In a car's V-shaped suspension arm, this is the slanting member. The arm's straight leg is a 22 mm steel tube that runs from the ball joint, our datum, 195 mm inward to its own pivot. The slanting member starts on the side of that leg, clear of its outermost 32 mm, and ends at a second pivot eye 195 mm inward and 165 mm along the car. That eye is a steel ring of 30 mm diameter and 28 mm length, with its axis along the car. Braking loads the eye with 600 N across the car; it is free to slide along its axis. In two of a car's six places a plate under the spring ties the member to the leg, and a pothole loads the eye with 1.2 kN vertically, 120 mm from that plate. Sixty are needed a year, all exposed to spray.

A straight tube would meet the eye at 49 degrees, and its end would spread over 33 mm, more than the eye's 28. So I bend it once, by 33 degrees at 45 mm radius. It then arrives at 25 degrees and covers only 24 mm, and the weld can run all round. The tube is aimed 6 mm past the eye's middle, because on that slant its axis then strikes the eye's surface within 1 mm of the middle.

Since the eye slides along its axis, the member works as a bracket and not as a strut. At the leg it sees 600 N x 165 mm = 99 N m. S355 tube of 22 x 3 mm carries that at 131 MPa. The pothole is harder on it: 1.2 kN x 120 mm = 144 N m, or 191 MPa. The wall is also thick enough to bend this tightly without collapsing.

One end is notched to the 30 mm eye and the other to the 22 mm leg, 50 mm from the ball.

CAD program (CadQuery, mm):

```python
"""Wishbone diagonal.

The origin is not the ball joint: it lies on the pivot eye's axis, 6 mm past the eye's middle.
x runs along the tube's first straight, and the tube bends toward +y.
"""

from math import atan2, cos, radians, sin, tan
import cadquery as cq

ARM_TUBE, DIAGONAL_TUBE = (22, 5), (22, 3)  # tube: diameter, wall
FRAME_X = 150
LUG_REACH = 35
BEND_R = 45
KINGPIN_X = 380
PIVOT_X = FRAME_X + LUG_REACH
ARM_L = KINGPIN_X - PIVOT_X
ARM_SPREAD, ARM_FORK = 165, 50  # between the eyes; from the ball to the fork
DIAGONAL_ANGLE, DIAGONAL_AIM, DIAGONAL_KNEE = 25, 6, 60  # it meets its eye nearly square, so that the weld goes all round
EYE_D = 30

# the wishbone's leg and pivot axes, seen from the diagonal
angle = radians(DIAGONAL_ANGLE)
leg_axis = cq.Vector(cos(angle), -sin(angle), 0)
eye_axis = cq.Vector(-sin(angle), -cos(angle), 0)

root = cq.Vector(0, 0, 0)
knee = cq.Vector(DIAGONAL_KNEE, 0, 0)
crotch = leg_axis * (ARM_L - ARM_FORK) - eye_axis * (ARM_SPREAD + DIAGONAL_AIM)

way = (crotch - knee).normalized()
setback = BEND_R * tan(atan2(way.y, way.x) / 2)
bend_end = knee + way * setback
path = (
    cq.Workplane("XY")
    .moveTo(0, 0)
    .lineTo(DIAGONAL_KNEE - setback, 0)
    .tangentArcPoint((bend_end.x, bend_end.y), relative=False)
    .lineTo(crotch.x, crotch.y)
)

d, wall = DIAGONAL_TUBE
part = cq.Workplane("YZ").circle(d / 2).circle(d / 2 - wall).sweep(path)

for node, axis, notch in ((root, eye_axis, EYE_D), (crotch, leg_axis, ARM_TUBE[0])):
    part = part.cut(
        cq.Workplane(cq.Plane(origin=node, normal=axis))
        .transformed(rotate=(0, 0, 45))
        .cylinder(4 * notch, notch / 2)
    )

result = part.solids().sort(lambda s: s.Volume())[-1]
```
